Each side of a robot's shoulder has an open pocket: one holds a belt drive, the other cables. Design a cover that closes either one. We need 600 a year.

Take the shoulder axis as origin, x toward the motor, heights from the pocket's flat rim. The rim's outline is an R50 arc about the origin and an R53 arc about x = 110, joined by hollow R110 arcs centred at x = 51, y = ±152.5, with a short straight tangent between each two arcs. It has M3 threads at (-46, 0), (0, ±46), (110, ±49) and (159, 0).

The motor shaft at x = 110 stands 14 mm above the rim. The other pocket's cables and their tie stay under 8 mm. The cover carries no load but a hand, indoors, and is taken off to service the belt. Nothing should catch a sleeve.

The rim is symmetrical about x, so one shape fits both sides if I keep the cover symmetrical too. That makes 600 a year from one mould, and I choose ABS.

The shell is 18 mm high with a 2.5 mm wall, so its inside clears the 14 mm shaft by 1.5 mm. Its sides rise almost straight for 7 mm, with 0.3 mm of taper for release, then lean in by nearly 8 mm to the top. The top edge is rounded to 3 mm.

The screws stand close to the edge. Each gets a 3 mm thick ear at the bottom of a scallop that is open upward and outward. The head stays within the outline, a straight key reaches it, and the mould needs no slides.

The model, in FreeCAD:

```python
"""Turret cover."""

import math
import FreeCAD as App
import Part
from FreeCAD import Vector


def polar(r, angle, about=(0, 0)):
    return Vector(about[0] + r * math.cos(math.radians(angle)), about[1] + r * math.sin(math.radians(angle)), 0)


DRAFT = math.tan(math.radians(1.1))  # the walls of the screw scallops have 1.5 times this slope
CLEAR = 3.4
CENTRES = 110
COVER_WALL, COVER_EAR, WELL = 2.5, 3, 3.4
WELL_WALL = 2
TURRET_LOBES = [(0, 0, 50), (51, -152.5, -110), (CENTRES, 0, 53), (51, 152.5, -110)]
TURRET_SCREWS = [(-46, 0, 180), (0, 46, 90), (0, -46, -90), (CENTRES, 49, 90), (CENTRES, -49, -90), (CENTRES + 49, 0, 0)]
TURRET_COVER = [(0, 0), (7, 0.3), (18, 8)]  # height over the rim, and inset


def contour(circles, inset=0):
    """The wire round circles (x, y, r), anticlockwise, joined by tangents; a negative r is a hollow."""
    circles = [(x, y, r - inset) for x, y, r in circles]
    ways = [math.degrees(math.atan2(b[1] - a[1], b[0] - a[0]) - math.acos((a[2] - b[2]) / math.dist(a[:2], b[:2]))) for a, b in zip(circles, circles[1:] + circles[:1])]
    edges = []
    for k, (x, y, r) in enumerate(circles):
        start, end, after = ways[k - 1], ways[k], circles[(k + 1) % len(circles)]
        sweep = (end - start) % 360 if r > 0 else -((start - end) % 360)
        edges.append(Part.Arc(*(polar(r, start + sweep * t, (x, y)) for t in (0, 0.5, 1))).toShape())
        edges.append(Part.LineSegment(polar(r, end, (x, y)), polar(after[2], end, after[:2])).toShape())
    return Part.Wire(edges)


def lofted(circles, levels):
    """A solid through the contour of circles at levels (z, inset)."""
    return Part.makeLoft([contour(circles, inset).translated(Vector(0, 0, z)) for z, inset in levels], True, True)


def wells(screws, radius, low, high=30):
    """Scallops for the screw heads, open to the rim."""
    well = lofted([(0, 0, radius), (12, 0, radius)], [(low, 0), (high, (low - high) * DRAFT * 1.5)])
    return [well.rotated(Vector(0, 0, 0), Vector(0, 0, 1), way).translated(Vector(x, y, 0)) for x, y, way in screws]


def inner_levels(levels, wall):
    """The levels of a shell's inside."""
    shifted = [(-1, levels[0][1] + wall)]
    for before, here, after in zip(levels, levels[1:], [*levels[2:], (levels[-1][0], levels[-1][1] + 1)]):
        leans = [math.atan2(b[1] - a[1], b[0] - a[0]) for a, b in ((before, here), (here, after))]
        mean, reach = sum(leans) / 2, wall / math.cos((leans[1] - leans[0]) / 2)
        shifted.append((here[0] - reach * math.sin(mean), here[1] + reach * math.cos(mean)))
    return shifted


def eased(solid, radius, above):
    """The solid with its level edges higher than above rounded."""
    return solid.makeFillet(radius, [e for e in solid.Edges if e.BoundBox.ZLength < 0.01 and e.CenterOfMass.z > above])


outer = eased(lofted(TURRET_LOBES, TURRET_COVER), 3, TURRET_COVER[-1][0] - 0.1)
outside = outer.cut(wells(TURRET_SCREWS, WELL, COVER_EAR))

inner = eased(lofted(TURRET_LOBES, inner_levels(TURRET_COVER, COVER_WALL)), 1.5, COVER_EAR + 0.1)
inside = inner.cut(wells(TURRET_SCREWS, WELL + WELL_WALL - 0.1, -2))
rods = [Part.makeCylinder(CLEAR / 2, COVER_EAR + 1, Vector(x, y, -1)) for x, y, _ in TURRET_SCREWS]

result = outside.cut([inside] + rods)
Part.show(result)
```
